- Front ring of a fire nozzle: forms the outer wall of a ring gap that throws 80 L/s at 1.0 MPa as a cone-shaped sheet.
- Datum: front face of the flow straightener, z along the jet.
- Nozzle body: male M84×2, ending at z −0.5.
- Straightener: 72 disc, open inside 66. It pulls forward with up to 6.6 kN and must be held.
- Baffle: cone at 62° to the axis, ending in a 92 rim at z 81. The gap must come to about 1,960 mm².
- Sleeve outside: 106 bore, slides 30 and needs a seal and a front stop. Its inner cone, 88 to 106, lies at z −25 to −6 when forward. Drawn back, its bore ends at z 77.5 and flares to 118 at the sleeve's front end, z 83. A 6 mm guide screw reaches in to radius 49 and runs from z −6 to 24.
- Rubber teeth at radius 64 to 70, z 88 to 94, must be hit with the sleeve back.
- 300 a year.

The seat's angle comes first. At 50° to the axis, opening from 74 to 103, it sends the sheet past the drawn-back sleeve and onto the teeth. With the 62° baffle the gap narrows to 6.5 at the rim: 2π × 48.1 × 6.5 gives the 1,960 mm² asked for.

Inside, a step at z 0 bears on the straightener's rim and holds the 6.6 kN. Outside, the rear end is coned like the sleeve's inside, so the two meet over a broad face at full travel.

The guide screw runs in a groove 37 wide, which lets it travel 30 without touching the ends. The groove goes all round, so the head may tighten at any angle.

An O-ring near the front seals the sleeve in both positions. Two 8 mm flutes in the mouth take a key for tightening. It is turned from thick 6061 tube and hard anodised; a second groove saves weight.

CAD program (CadQuery, mm):

```python
"""Nozzle head. Traps the straightener, forms the baffle's seat and ends the sleeve's forward travel.
The guide screw runs in a groove all round, so the head may tighten at any angle.
The straightener's front face, z 0 in the brief, lies at z 167 here"""

from math import radians, tan
import cadquery as cq

STROKE = 30
GROOVE_W = 4.8
GROOVE_DEPTH = 3
SEAL_R = 44
SLIDE_TO, BODY_L, HEAD_THREAD_R, HEAD_PITCH = 145, 167, 42, 2
HEAD_SEAL_Z = 220
VANE_RIM_R = 33
HEAD_R, SEAT_R, SEAT_Z, SEAT_ANGLE, LIP_R = 53, 37, 232, 50, 51.5  # the seat aims the sheet past the drawn-back sleeve at the teeth
LIP_Z = SEAT_Z + (LIP_R - SEAT_R) / tan(radians(SEAT_ANGLE))
CONE_FROM = 110
CONE_TO = 131
GUIDE_Z = 161
GUIDE_W = 7
GUIDE_DEPTH = 5
HEAD_WAIST, FLUTE_D, FLUTE_R, FLUTE_Z = (43, 199, 215), 8, 35.5, 215  # a groove for lightness; two flutes for the key that screws the head home


def seal_groove(r, z, bore):
    """Corners of an O-ring groove in a shaft of radius r, from z upward."""
    return (r, z), (bore - GROOVE_DEPTH, z), (bore - GROOVE_DEPTH, z + GROOVE_W), (r, z + GROOVE_W)


rise = (CONE_TO - CONE_FROM - 2) / (HEAD_R - SEAL_R)
back, r, relief, floor, groove_end = SLIDE_TO + 1, HEAD_R - 0.12, BODY_L - 2 * HEAD_PITCH, HEAD_R - GUIDE_DEPTH, GUIDE_Z + STROKE + GUIDE_W / 2
cone = [(HEAD_R - (CONE_TO + STROKE - z) / rise, z) for z in (back, GUIDE_Z - GUIDE_W / 2)]
waist, start, end = HEAD_WAIST

profile = [
    (HEAD_THREAD_R, back + 0.5), (HEAD_THREAD_R + 0.5, back),
    *cone,
    (floor, cone[1][1]), (floor, groove_end), (r, groove_end),
    (r, start), (waist, start), (waist, end), (r, end),
    *seal_groove(r, HEAD_SEAL_Z, HEAD_R),
    (r, LIP_Z - 0.5), (r - 0.5, LIP_Z),
    (LIP_R, LIP_Z), (SEAT_R, SEAT_Z),
    (VANE_RIM_R, BODY_L + 8), (VANE_RIM_R, BODY_L),
    (HEAD_THREAD_R + 0.3, BODY_L), (HEAD_THREAD_R + 0.3, relief), (HEAD_THREAD_R, relief),
]

head = (
    cq.Workplane("XZ")
    .polyline(profile)
    .close()
    .revolve(360, (0, 0), (0, 1))
    .edges("%CIRCLE")
    .filter(lambda e: abs(e.Center().z - SEAT_Z) < 0.01)
    .fillet(8)
)

flutes = (
    cq.Workplane("XY", origin=(0, 0, FLUTE_Z))
    .pushPoints([(FLUTE_R, 0), (-FLUTE_R, 0)])
    .circle(FLUTE_D / 2)
    .extrude(LIP_Z - FLUTE_Z)
)

result = head.cut(flutes)
```
